A small block of signalling contacts has a moulded housing, open at the top. Its 10 mm plunger, already fitted with contact bridges, is laid in from above, so the plunger's channel is open too. This part closes the housing and completes the plunger's guide.

Datum: y from the line of the block's fixing screws (rear positive), z from its seat, x from the middle.

- Recess in the housing: 26.8 wide, y -41.5 to 37, z 42 to 45.
- Plunger axis: z 32. The channel is 10.4 wide and leaves through walls at y -44 to -41 and 36.5 to 39.5. The plunger slides 8 mm.
- Eight terminals drop in afterwards at y ±9 and ±27; their inner edges reach x ±7.8, and with their tips they reach 2 mm from those lines, some forward and some rearward.
- Two 2.9 mm tapping screws at x ±8.7, y 0.
- Up to 5 mm may stand above z 45.
- Insulating, for 10 A contacts. The mould has no side cores.

The lid needs BMC's resistance to small arcs, and is pressed in a hot mould that opens upward. It is 3 thick and 26.4 wide, so it drops into the recess with 0.2 mm each side.

A tab, 15 wide and 3 thick, hangs down in front of the housing. Its 10.4 mm hole surrounds the plunger, which the open channel cannot do. The cover is therefore slid onto the plunger's front end first, and the two are laid in together. That hole lies across the mould's opening, so it is drilled in a jig afterwards, with a small countersink at the front. At the rear a short tongue closes the channel down to the plunger's top.

Eight notches, 4.4 wide, let the terminals in with the cover already screwed down. They cut deep into both edges, so a ridge 7.5 wide and 4.5 high runs along the middle to stiffen what is left.

The part in CadQuery (millimetres):

```python
"""Auxiliary cover."""

import cadquery as cq

DRAFT = 1
CLEAR = {3: 3.4, 4: 4.5, 5: 5.5, 6: 6.6, 8: 9, 10: 11}  # clearance holes
BOX_Y = (-44, 39.5)
BOX_TOP = 45
BOX_WALL = 3
ROOM_HALF = 13.4
AUX_PITCH = 18
ROWS = [(k - 1.5) * AUX_PITCH for k in range(4)]  # two closed pairs in front, two open pairs behind
COVER_T, COVER_SCREWS, RIDGE, TAB_W, TAB_T, TAB_SINK = 3, (-8.7, 8.7), (7.5, 4.5), 15, 3, 12.4
COVER_Z = BOX_TOP - COVER_T
PLUNGER_D = 10
PLUNGER_Z = 32
PLUNGER_PLAY = 0.4
TIP_T = 1
TIP_X = 10.3
TONGUE_W = 5
BLADE_T = 2


def about(middle, width):
    return middle - width / 2, middle + width / 2


def pad(x, y, start, end, radius=0):
    """A moulded block or pocket along z, drafted toward its end."""
    sketch = cq.Sketch().rect(x[1] - x[0], y[1] - y[0])
    if radius:
        sketch = sketch.vertices().fillet(radius)
    plane = cq.Plane(
        origin=(sum(x) / 2, sum(y) / 2, start),
        xDir=(1, 0, 0),
        normal=(0, 0, 1 if end > start else -1),
    )
    return cq.Workplane(plane).placeSketch(sketch).extrude(abs(end - start), taper=DRAFT)


def cover_blank():
    """The cover as moulded: lid, ridge, front tab and rear tongue."""
    front, rear = BOX_Y
    cover = (
        pad(about(0, 2 * ROOM_HALF - 0.4), (front + BOX_WALL - 0.3, rear - BOX_WALL + 0.3), BOX_TOP, COVER_Z, 1.5)
        .union(pad(about(0, PLUNGER_D), (front - 1, front + BOX_WALL), BOX_TOP, PLUNGER_Z + PLUNGER_D / 2 + 1))
        .union(pad(about(0, PLUNGER_D), (rear - BOX_WALL, rear), BOX_TOP, PLUNGER_Z + (PLUNGER_D + PLUNGER_PLAY) / 2))
        .union(pad(about(0, RIDGE[0]), (ROWS[0], rear - BOX_WALL), BOX_TOP, BOX_TOP + RIDGE[1], 1.5))
    )

    w, low = TAB_W / 2, PLUNGER_Z - TAB_W / 2
    tab_outline = (
        cq.Sketch()
        .polygon([(-w - 0.4, BOX_TOP), (-w, low), (w, low), (w + 0.4, BOX_TOP), (-w - 0.4, BOX_TOP)])
        .vertices("<Y")
        .fillet(w - 0.1)
    )
    tab = pad(about(0, TAB_W + 2), (front - TAB_T, front), BOX_TOP, PLUNGER_Z - TAB_W).intersect(
        cq.Workplane("XZ").placeSketch(tab_outline).extrude(-2 * front)
    )
    cover = cover.union(tab)

    for y in ROWS:  # the terminals drop in through these notches
        for side in (-1, 1):
            cover = cover.cut(
                pad(
                    about(side * ROOM_HALF, 2 * (ROOM_HALF - TIP_X) + TONGUE_W + 0.4),
                    about(y, BLADE_T + 2 * TIP_T + 0.4),
                    COVER_Z,
                    BOX_TOP,
                )
            )
    return (
        cover.copyWorkplane(cq.Workplane("XY", origin=(0, 0, BOX_TOP + RIDGE[1])))
        .pushPoints([(x, 0) for x in COVER_SCREWS])
        .hole(CLEAR[3])
    )


blank = cover_blank()
result = (
    blank.copyWorkplane(cq.Workplane("XZ", origin=(0, BOX_Y[0] - TAB_T, 0)))
    .pushPoints([(0, PLUNGER_Z)])
    .cskHole(PLUNGER_D + PLUNGER_PLAY, TAB_SINK, 90, depth=10)
)
```
